The tip of each pallet truck fork carries an optical sensor that must survive running into a pallet. From the end plate of the fork's channel, a flat tongue 140 mm wide reaches 60 mm forward, and the guard goes under it. The sensor is a 12 mm barrel on the fork's centre line, 28.6 mm below the tongue, and its face stands 55.3 mm ahead of the plate. The plate offers M6 threads at the same height, 50 mm to either side. The guard may be no wider than the 170 mm fork and may reach no more than 64 mm below the tongue. The drive can push it against a pallet block with 2.3 kN. We build 200 a year.

A solid block protects the sensor best: a blow on it goes straight through into the end plate. At 200 a year a mould would not pay, so it is milled from 6061-T6 bar, which is light at the fork's end and quick to cut.

It is 164 wide, 56 high and 59 long. The sensor lies in a 13.5 mm hole, with its face 3.7 mm behind the front, so a flat obstacle meets the tongue and the block before it reaches the sensor. The front corners have a 25 mm radius, to steer the fork into the pallet's opening when it arrives off centre. As the fork is drawn, that fails: behind the corners its walls end square and stand 3 mm proud of the block on each side, and they catch on the pallet just after the corner has slid past it. So the fork's designer is asked for a 4 mm chamfer down the outer edge of both walls' front ends, before the forks are made. It starts 1 mm inside the block's sides, and leads the pallet out over the step.

Two M6 screws enter from the front. Their 11 mm counterbores are 39 deep and leave 20 mm under the heads, so a 30 mm screw reaches 10 mm into the plate and its head is well out of harm. Edges are broken by hand, then it is powder coated black.

The part in build123d (millimetres):

```python
"""Nose. Guards the tip sensor, under the fork's tongue.
x = 0 is the fork's centre line; y runs forward from the end plate, and z up from the nose's underside, 56 below the tongue.
FORK_TOP and TIP_SENSOR_Z are heights above the floor; FORK_SIDE_END and FORK_TIP count from the truck's front."""

from build123d import *

PLATE_6 = 6.35
CLEAR = {3: 3.4, 4: 4.5, 5: 5.5, 6: 6.6, 8: 9, 10: 11, 12: 13.5}  # clearance holes, ISO 273 medium
COUNTERBORE = {6: 11}
SIDES = (-1, 1)
FORK_TOP = 90
FORK_SIDE_END = 1625
FORK_TIP = 1685
TONGUE_CORNER = 15
NOSE_WIDTH = 164
NOSE_HEIGHT = 56
FORK_UNDER = FORK_TOP - PLATE_6
TIP_SENSOR_Z, NOSE_SCREW_X, NOSE_GRIP = 55, 50, 20
CORNER = 5  # taken off twice the tongue's corner radius, which gives the nose's 25


def facing(point, way, x_dir=None):
    """A place whose z points the given way."""
    return Location(Plane(point, x_dir=x_dir or ((0, 1, 0) if abs(way[0]) > 0.9 else (1, 0, 0)), z_dir=way))


def on_y(x, y, z, way=-1):
    return facing((x, y, z), (0, way, 0))


def pattern(across, along):
    """Two or four holes about a middle."""
    return sorted({(a * across / 2, b * along / 2) for a in SIDES for b in SIDES})


length = FORK_TIP - FORK_SIDE_END - 1
with BuildPart() as nose:
    with BuildSketch() as outline:
        Rectangle(NOSE_WIDTH, length, align=(Align.CENTER, Align.MIN))
        fillet(outline.vertices().group_by(Axis.Y)[-1], 2 * TONGUE_CORNER - CORNER)
    extrude(amount=NOSE_HEIGHT)
    with Locations(on_y(0, length, TIP_SENSOR_Z - FORK_UNDER + NOSE_HEIGHT, 1)):
        Hole(CLEAR[12] / 2)
        with Locations(*pattern(2 * NOSE_SCREW_X, 0)):
            CounterBoreHole(CLEAR[6] / 2, COUNTERBORE[6] / 2, length - NOSE_GRIP)

result = nose.part
```
